A child needs a grip to plug a motor cable into a toy's circuit board, since the bare connector is too small to hold. Heights count from the board and positions from the connector's centre. The mated plug has a flange 9.8 by 4.5 mm between 7.1 and 8 mm high, which the grip must press down. The socket below is 9.9 by 4.5 mm and 6 mm high. A flat cable, 6 by 1.5 mm, leaves toward the board's top edge. A separate clamp, joined on at 7.1 mm height, holds the flange from below and squeezes the cable to 1.2 mm against the grip. A microphone's edge lies 9 mm below the centre. Fingers pull with perhaps 10 N. Indoor use, 20,000 a year.

A cap 14 × 16 mm and 14 mm high gives finger and thumb enough to hold and stays 1 mm clear of the microphone. It is an ABS shell with 1.3 mm walls, moulded with the core forming the hollow and the cable's notch.

Six ribs hang from the ceiling. The middle two end at 8 mm and press on the ends of the plug's flange, overlapping it by 0.7 mm. The other four end at 7.1 mm, level with the flange's underside and 0.1 mm beside it. They centre the plug in the direction of the cable; sideways the clamp's opening does so. They also give the clamp four small faces to be welded to. ABS welds well to a clamp of the same material.

The cable leaves through a notch 6.6 mm wide, open from the rim up to the ceiling at 12.7 mm. The cable lies against that ceiling, so the clamp can squeeze it there and keep a pull off the contacts.

The part in CadQuery (millimetres):

```python
"""Plug hood. The grey grip of the cable's plug. Two ribs press on the ends of the plug's flange; four more lie beside it and carry the clamp."""

import math

import cadquery as cq

GAP = 0.2  # clearance; also how far the ribs run into the ceiling
DRAFT = 0.6
HEADER = (9.9, 4.5, 6)
PLUG_FLANGE_AT = 7.1
PLUG_TOP = 8
HOOD_WIDE, HOOD_LONG, HOOD_HIGH, HOOD_WALL = 14, 16, 14, 1.3
HOOD_RIB = 1
CORE = 1.5
HOOD_ROOM = (HOOD_WIDE - 2 * HOOD_WALL, HOOD_LONG - 2 * HOOD_WALL, HOOD_HIGH - HOOD_WALL)
JAW_WIDE = 4 * CORE + GAP


def hood_notch():
    return (
        cq.Workplane("XY", origin=(0, HOOD_LONG / 2, 0))
        .rect(JAW_WIDE + 2 * GAP, 2 * HOOD_WALL + 2)
        .extrude(HOOD_ROOM[2], taper=DRAFT)
    )


def hood_rib(high):
    spread = 2 * high * math.tan(math.radians(DRAFT))
    return (
        cq.Workplane("XY")
        .rect(2 * HOOD_RIB, HOOD_RIB)
        .workplane(offset=high)
        .rect(2 * HOOD_RIB + spread, HOOD_RIB + spread)
        .loft(ruled=True)
        .val()
    )


hood = (
    cq.Workplane("XY")
    .placeSketch(cq.Sketch().rect(HOOD_WIDE, HOOD_LONG).vertices().fillet(1))
    .extrude(HOOD_HIGH, taper=DRAFT)
    .faces(">Z")
    .edges()
    .fillet(0.4)
)
hood = hood.cut(cq.Workplane("XY").rect(*HOOD_ROOM[:2]).extrude(HOOD_ROOM[2], taper=DRAFT))
for z, rows in ((PLUG_FLANGE_AT, 2), (PLUG_TOP, 1)):
    rib = hood_rib(HOOD_ROOM[2] + GAP - z)
    ribs = (
        cq.Workplane("XY", origin=(0, 0, z))
        .rarray(HOOD_ROOM[0] - HOOD_RIB, HEADER[1] + HOOD_RIB + GAP, 2, rows)
        .eachpoint(lambda loc: rib.moved(loc))
    )
    hood = hood.union(ribs)
hood = hood.cut(hood_notch())

result = hood
```
